Eleven of these form the plug of a relay; each links a wire inside the relay to a spring fork in the socket. Heights are from the underside of the plug's plastic base.

- Standard plug: 2.36 ± 0.08 mm across, 10 mm long below the base, solder included, with a tip that enters the fork smoothly.
- Base: floor 2.5 mm thick with a 2.38 mm hole, rounded 0.3 mm at its upper mouth; around the hole underneath, a recess 2.9 mm across and 0.4 mm deep.
- The base sits flat on the socket, so only the shank may project below it.
- Above the floor, barriers leave a circle of 4.3 mm.
- Wire: up to 0.85 mm² of bared copper, threaded down from above and soldered where it can be reached after the base is closed.
- Current 10 A; push or pull 60 / 11 = 5.5 N.
- 3.3 million a year, for dry cabinets at 40 °C.

The wire can be soldered after closing only at the pin's outer end, so the pin is hollow. Brass tube of 3/32 inch measures 2.38 mm, inside the standard's band, and needs only cutting to length, deburring and nickel plating before it is set in the base.

A 0.3 mm wall gives π x 2.08 x 0.3 = 1.96 mm² of brass, or 5.1 A/mm² at 10 A. The 1.78 mm bore lets the bared wire through. At the tip the tube is rounded in to a 1.4 mm eye: the nose leads into the fork, and the wire's end still comes out for soldering. The brass ends 9.8 mm below the base, which leaves 0.2 mm for the solder.

Soft brass also lets the pin be fastened by its own metal, in one stroke in the base. Its mouth flares to 3.6 mm over the floor and resists the pull. A collar 2.8 mm across and 0.4 mm high sits in the recess and resists the push, at 5.5 N / 1.7 mm² = 3.2 MPa on the plastic.

The model, in CadQuery:

```python
"""Pin. Tube pin, as set: its nose rounded but open for the wire, its mouth flared inside the base, a collar upset under it"""

import math

import cadquery as cq

PIN_D = 2.38
PIN_L = 10
FLOOR_T = 2.5
PIN_WALL, PIN_EYE, PIN_FLANGE_D, PIN_BEND, COLLAR_D, COLLAR_H = 0.3, 1.4, 3.6, 0.3, 2.8, 0.4


def pin_form(inset, rim):
    """A round-nosed shank that flares into a disc of radius rim: the outside of a pin, or its inside."""
    r, top = PIN_D / 2 - inset, FLOOR_T + inset
    nose_z = inset - PIN_L
    diagonal = r * math.sqrt(0.5)
    return (
        cq.Workplane("XZ")
        .moveTo(0, nose_z)
        .threePointArc((diagonal, nose_z + r - diagonal), (r, nose_z + r))
        .lineTo(r, FLOOR_T - PIN_BEND)
        .tangentArcPoint((r + PIN_BEND + inset, top), relative=False)
        .lineTo(rim, top)
        .lineTo(rim, top + PIN_WALL)
        .lineTo(0, top + PIN_WALL)
        .close()
        .revolve(360, (0, 0, 0), (0, 1, 0))
    )


collar = cq.Workplane("XY").circle(COLLAR_D / 2).extrude(COLLAR_H)
eye = cq.Workplane("XY").circle(PIN_EYE / 2).extrude(PIN_L, both=True)

result = (
    pin_form(0, PIN_FLANGE_D / 2)
    .union(collar)
    .cut(pin_form(PIN_WALL, PIN_FLANGE_D))
    .cut(eye)
)
```
